An arm of a toy robot has to turn in the body's side and stay where a child leaves it. You design the pin that joins them.

Measure along the shoulder axis from the outer face of the body's boss. The bore is 12.4 mm in diameter and the wall about 3.4 mm deep. It is split through the axis, so the pin can be laid in before the body closes. The arm ends in a 12 mm round that enters the bore by 0.6 mm. In it is a socket 7.08 mm in diameter and 3.4 deep, with a flat 2.64 mm from the axis.

A 2.6 × 12 screw comes from inside the body. Its thread starts to grip 4.1 mm outside the face and needs at least 5 mm. A 10 × 1.5 O-ring supplies the friction and should be squeezed by about a quarter. Arm and accessory weigh on the joint with 19 mN m; a child may pull it straight out with 70 N. 200,000 pins a year.

The pin turns in a plastic bore for the life of the toy, so it is acetal, which slides on ABS without grease. Moulding forms all its steps at once.

From inside to outside it has four steps. A flange 16 mm across and 2.5 thick is too large for the bore and holds the arm in. A 12 mm journal runs with 0.2 mm of play all round. Next comes a ring seat 10.1 mm in diameter and 2 mm long. It leaves 1.15 mm for the 1.5 mm ring, a squeeze of 23%; the arm's end closes the groove. The ring's holding torque is to be tested.

Last is a 7 mm spigot with a flat, which makes arm and pin turn together, so the screw is never twisted loose.

The screw's head sinks into a 6.6 mm recess and seats 1.9 mm inside the boss face, which leaves 6 mm of thread in grip. Round the recess floor, 1.3 mm of acetal carries the pull: 70/(π × 6.4 × 1.3) = 2.7 MPa in shear.

CAD program (build123d, mm):

```python
"""Shoulder pin. Flange, journal, ring seat and keyed spigot, along z, which points out of the body.
z = 0 is the flange's inner face; the outer face of the body's boss is at z = 6.4."""

import math
from build123d import *

DRAFT = 0.7
CLEAR_D = 2.9
HEAD_ROOM_D = 5.4
PIN_Y, PIN_R, PIN_FLAT = (38.6, 41.1, 42.4, 44.4, 47.7), (8, 6, 5.05, 3.5), 2.6  # ends of the steps from the robot's middle, with the boss's outer face at 45; radii of flange, journal, ring seat, spigot; the flat from the axis


def tan(degrees):
    return math.tan(math.radians(degrees))


def between(x0, x1, y0, y1):
    """The corners of a rectangle."""
    (x0, x1), (y0, y1) = sorted((x0, x1)), sorted((y0, y1))
    return [(x0, y0), (x1, y0), (x1, y1), (x0, y1)]


def shrunk(outline, inset):
    """A polygon with each side moved inward, running anticlockwise."""
    points = [Vector(*p) for p in outline]
    if sum(a.cross(b).Z for a, b in zip(points, points[1:] + points[:1])) < 0:
        points.reverse()
    moved = []
    for before, point, after in zip(points[-1:] + points, points, points[1:] + points[:1]):
        a, b = (Vector(0, 0, 1).cross(way.normalized()) for way in (point - before, after - point))
        moved.append(point + (a + b) * (inset / (1 + a.dot(b))))
    return [(p.X, p.Y) for p in moved]


def level(z, way=1):
    """A plane at height z that looks up or down; looking down, its y is reversed."""
    return Plane((0, 0, z), x_dir=(1, 0, 0), z_dir=(0, 0, way))


def pad(outline, height, on=Plane.XY, corner=0, edge=0, inset=0, draft=DRAFT):
    """A drafted block on a polygon, with round corners and a round top edge. With inset: the room inside it."""
    plan = Face(Wire.make_polygon(shrunk(outline, inset)))
    if corner > inset:
        plan = plan.fillet_2d(corner - inset, plan.vertices())
    block = Solid.extrude(plan, Z * (height - inset))
    if draft:
        block = block.draft(block.faces().sort_by(Axis.Z)[1:-1], Plane.XY, draft)
    if edge > inset:
        block = block.fillet(edge - inset, block.faces().sort_by(Axis.Z)[-1].edges())
    return on.location * block


def post(start, way, length, d, draft=0):
    """A round pin or hole that narrows by its draft along its way."""
    on = Plane(start, z_dir=way)
    return Solid.make_cone(d / 2, d / 2 - length * tan(draft), length, on) if draft else Solid.make_cylinder(d / 2, length, on)


def trimmed(solid, inside=None, outside=()):
    """What lies inside one solid and outside others."""
    with BuildPart() as rest:
        add(solid)
        if inside is not None:
            add(inside, mode=Mode.INTERSECT)
        if outside:
            add(list(outside), mode=Mode.SUBTRACT)
    return rest.part


Z = Vector(0, 0, 1)


def keyed(radius, flat, start, end, draft=0):
    """A round with one flat, toward -x."""
    return trimmed(post((0, 0, start), Z, end - start, 2 * radius, draft), pad(between(-flat, radius + 1, -radius - 1, radius + 1), end - start, level(start), draft=draft))


heights = [y - PIN_Y[0] for y in PIN_Y]
with BuildPart() as pin:
    for radius, top in zip(PIN_R[:3], heights[1:]):
        Cylinder(radius, top, align=(Align.CENTER, Align.CENTER, Align.MIN))
    add(keyed(PIN_R[3], PIN_FLAT, 0, heights[4]))
    chamfer(pin.faces().sort_by(Axis.Z)[-1].edges(), 0.3)
    add([post((0, 0, 0), Z, heights[3] - 1.3, HEAD_ROOM_D + 1.2, 1), post((0, 0, 0), Z, heights[4], CLEAR_D)], mode=Mode.SUBTRACT)

result = pin.part
```
